Design the outer bearing of a small pump impeller. Positions count along the axis from the motor's middle.

- Pin: ceramic, 4 mm, turning with the impeller; its tip is at 137 and has a 1 mm chamfer.
- The impeller's thrust face, 9 mm across, stands at 129.4. It needs about 0.6 mm of end gap.
- The bearing sits in a rubber pad with a 6.7 mm bore, from 132.7 to a floor at 138. The pad's socket is 11 mm across and opens at 131.5.
- The user refits the cover that carries the bearing without seeing the pin.
- About 1,700 rpm, side load of a few newtons, salt water as the only lubricant.
- 60,000 a year.

With water as the only lubricant and a ceramic pin, acetal is enough: 3 N on 4 x 5 mm is 0.15 MPa, at a rubbing speed of 0.36 m/s. It is injection moulded, with one pin forming the whole bore.

The bore is 4.2 mm, so the pin has 0.2 mm of play for water and slight misalignment. A funnel 1 mm deep opens it to 6.2 mm at the face and leads the pin in blind.

The 7 mm body is pressed into the 6.7 mm pad and seats on its floor at 138, which fixes the bushing endways. A 10 mm flange, 1.5 mm thick, puts the running face at 130.0, 0.6 mm from the impeller. The flange stays above the pad's mouth, so the squeezed rubber can lengthen beneath it.

The part in CadQuery (millimetres):

```python
"""End bushing."""

import cadquery as cq

SHAFT_D = 4
BUSH_R = 3.5
BUSH_FLANGE = 5
THRUST_AT = 129.4
END_GAP = 0.6
FUNNEL = 1
PAD_FLOOR = 1.5
COVER_FROM = 131.5
COVER_FLOOR = 139.5

bore, face, end = SHAFT_D / 2 + 0.1, THRUST_AT + END_GAP, COVER_FLOOR - PAD_FLOOR

# A half section of (r, z) points, revolved about z.
result = (
    cq.Workplane("XZ")
    .polyline([
        (bore + FUNNEL, face),
        (BUSH_FLANGE, face),
        (BUSH_FLANGE, COVER_FROM),
        (BUSH_R, COVER_FROM),
        (BUSH_R - 0.07, end),
        (bore, end),
        (bore, face + FUNNEL),
    ])
    .close()
    .revolve(360, (0, 0, 0), (0, 1, 0))
)
```
